Each of a servo motor's twelve stator teeth needs a winding of 36 turns that carries 8.1 A continuously and 27 A in short peaks, which makes 120,000 a year. With its insulation the tooth is 13.5 mm wide and 72 mm long, and the turns may lie from 43.75 to 56.75 mm from the motor's axis, inside a wedge of 15 degrees to either side of the tooth's middle. At the rear both ends must stand upright on the tooth's middle line, the start at 57.8 mm and the finish at 46.5 mm from the axis, and reach at least 25.5 mm and 23.1 mm past the iron, through the eyes of a connection ring.

The wedge decides the layers. Enamelled copper wire of 1.2 mm, 1.27 mm over its enamel, lies at 1.3 mm pitch, so ten turns fill the 13 mm. In a fourth layer of ten, the innermost wire's centre would lie 0.58 mm from the wedge's side, less than the wire's own radius. The fourth layer starts where the third ends, so both stop at eight: 10 + 10 + 8 + 8 = 36.

The copper section is 1.13 mm², which gives 7.2 A/mm² at 8.1 A. The wire is wound straight on the insulated tooth, with half-round heads that spare the enamel.

The crossings from turn to turn all lie at the rear, where each new layer lifts the heads by 1.5 mm. An even number of layers brings the last turn back to the outer side, and from there the finish crosses over the heads to 46.5 mm.

The part in build123d (millimetres):

```python
"""Coil."""

from math import radians, tan
from build123d import *

SHEET = 0.5
SHEETS = 144
STACK_L = SHEET * SHEETS
TOOTH_W = 13
YOKE_Y = 57
LINER_T = 0.25
WIRE_D, ENAMEL, WIRE_PITCH, LAYERS = 1.2, 0.035, 1.3, (10, 10, 8, 8)  # 36 turns of IEC 60317 enamelled wire
HEAD_START, HEAD_RISE = 2.3, 0.75  # where the heads begin, and half the lift from one layer to the next
START_H, START_BEND, FINISH_H, LEAD_BEND = 9.3, 5.5, 19.4, 2
START_TIP, FINISH_TIP = 26.7, 24.2  # the stripped ends
START_R, FINISH_R = 57.8, 46.5  # circles on which the coil ends stand


def lean(length, angle):
    return length * tan(radians(angle))


def bent_wire(corners):
    """A wire's way through corners (x, y, z, bend radius)."""
    points = [Vector(c[:3]) for c in corners]
    with BuildLine() as way:
        last = points[0]
        for before, corner, after, (*_, radius) in zip(points, points[1:], points[2:], corners[1:]):
            into, out = (corner - before).normalized(), (after - corner).normalized()
            reach = lean(radius, into.get_angle(out) / 2)
            Line(last, corner - into * reach)
            last = corner + out * reach
            TangentArc(corner - into * reach, last, tangent=into)
        Line(last, points[-1])
    return way.edges()


def coil_way():
    """Four layers of turns with half-round heads; z = 0 is the rear end of the tooth, where the turns cross over."""
    y, flank, front = YOKE_Y - LINER_T - WIRE_PITCH / 2, TOOTH_W / 2 + LINER_T + WIRE_PITCH / 2, STACK_L + HEAD_START
    with BuildLine() as way:
        add(bent_wire([(0, START_R, -START_TIP, 0), (0, START_R, -START_H, LEAD_BEND), (-flank, y, -START_H, START_BEND), (-flank, y, front, 0)]))
        for layer, turns in enumerate(LAYERS):
            x = flank + layer * WIRE_PITCH
            for turn in range(turns):
                TangentArc((-x, y, front), (x, y, front), tangent=(0, 0, 1))
                climbs = turn == turns - 1
                if climbs and layer == len(LAYERS) - 1:
                    break
                rear = -HEAD_START - (2 * layer + climbs) * HEAD_RISE
                onward = (-x - WIRE_PITCH, y) if climbs else (-x, y + WIRE_PITCH * (1 if layer % 2 else -1))
                Line((x, y, front), (x, y, rear))
                TangentArc((x, y, rear), (*onward, rear), tangent=(0, 0, -1))
                Line((*onward, rear), (*onward, front))
                y = onward[1]
        add(bent_wire([(x, y, front, 0), (x, y, -FINISH_H, LEAD_BEND), (0, FINISH_R, -FINISH_H, LEAD_BEND), (0, FINISH_R, -FINISH_TIP, 0)]))
    return way.wire()


with BuildPart() as coil:
    with BuildSketch(Plane((0, START_R, -START_TIP), z_dir=(0, 0, 1))):
        Circle(WIRE_D / 2 + ENAMEL)
    sweep(path=coil_way())

result = coil.part
```
